A small stage's table is carried by this bar, which runs on balls inside a fixed channel. Measure from the centre of the face that meets the table: X along travel, Z up, mm. The table's M1.6 screws come down at X −2.75 and 5.25, Y 0, and end at Z −1.65. Six 1 mm balls a side, pitch 1.4, run at Y ±2, Z −1.0, held by a cage whose inner faces are at Y ±1.875 and whose floor top is at Z −1.85. Over the 10 mm travel the balls shift 2.5 each way along the bar. A 0.8 pin with a 1.2×0.4 head and 1.7 of shank has to hang through the cage's floor at X 0, Y 0.5, down to Z −2.15. The worst ball sees 22 N at 45 degrees. We make 400 stages a year, with one bar in each.

The ball load decides the material: hardened 440C. The M1.6 threads and the pin hole are cut while it is soft. Then it is hardened and ground, and each flank is wire-cut in one pass with its track and edge chamfer, so both tracks keep their place to the flanks.

The bar is 3.6 mm wide, 0.075 mm clear of the cage on each side, and 1.75 mm high, 0.1 mm above the cage's floor and 0.1 mm longer than the screws reach. The tracks are gothic arches of 0.54 mm radius, so each ball touches at 45 degrees and the bar can be neither lifted nor pushed aside.

Its length of 13.3 mm leaves 0.65 mm of track beyond the outermost ball centre, which reaches 3.5 + 2.5 = 6.0 mm.

The pin drops in from the table side. Its counterbore is 0.45 mm deep for a 0.4 mm head, so the table seats flat and traps it.

CAD program (build123d, mm):

```python
"""Slider. The face that meets the table is at Z = 5.5 here, so take 5.5 off for the brief's Z; X and Y are the same."""

from math import sqrt
from build123d import *

HEIGHT = 7
PLATE = 1.5
BLEND_R = 0.2
CEILING = HEIGHT - PLATE
GUIDE_X = 1.75
GUIDE_L = 13.3
BALL_D = 1
BALL_Y = 2
BALL_Z = 4.5
RACE_R = 0.54
RACE_SHIFT = (RACE_R - BALL_D / 2) / sqrt(2)  # of a flank's centre from the ball's, for contact at 45 degrees
SLIDER_W, SLIDER_FOOT, SLIDER_CHAMFER = 3.6, 3.75, 0.1
PIN_HOLE_D = 0.85
PIN_Y = 0.5
PIN_SINK_D = 1.3
PIN_SINK = 0.45
SCREW_D = 1.6
SCREW_X = (-1, 7)
SLIDER_THREADS = [(x - GUIDE_X, 0) for x in SCREW_X]


def patch(xs, ys, radius=BLEND_R):
    """A rectangle from xs[0] to xs[1] and ys[0] to ys[1], with round corners."""
    with BuildSketch(mode=Mode.PRIVATE) as plan:
        with Locations((xs[0], ys[0])):
            Rectangle(xs[1] - xs[0], ys[1] - ys[0], align=Align.MIN)
        if radius:
            fillet(plan.vertices(), radius)
    return plan.sketch


def about(middle, size):
    return middle - size / 2, middle + size / 2


def raceways():
    """The section of both gothic ball tracks."""
    with BuildSketch(mode=Mode.PRIVATE) as arch:
        Circle(BALL_D)
        for centre in GridLocations(2 * RACE_SHIFT, 2 * RACE_SHIFT, 2, 2).locations:
            with Locations(centre):
                Circle(RACE_R, mode=Mode.INTERSECT)
    return [Pos(y, BALL_Z) * arch.sketch for y in (-BALL_Y, BALL_Y)]


with BuildPart() as slider:
    with BuildSketch(Plane.YZ) as section:
        add(patch(about(0, SLIDER_W), (SLIDER_FOOT, CEILING), 0))
        chamfer(section.vertices().group_by(Axis.Y)[0], SLIDER_CHAMFER)
        add(raceways(), mode=Mode.SUBTRACT)
    extrude(amount=GUIDE_L / 2, both=True)
    with Locations(SLIDER_THREADS):
        Hole(SCREW_D / 2)
    with Locations((0, PIN_Y, CEILING)):
        CounterBoreHole(PIN_HOLE_D / 2, PIN_SINK_D / 2, PIN_SINK)

result = slider.part
```
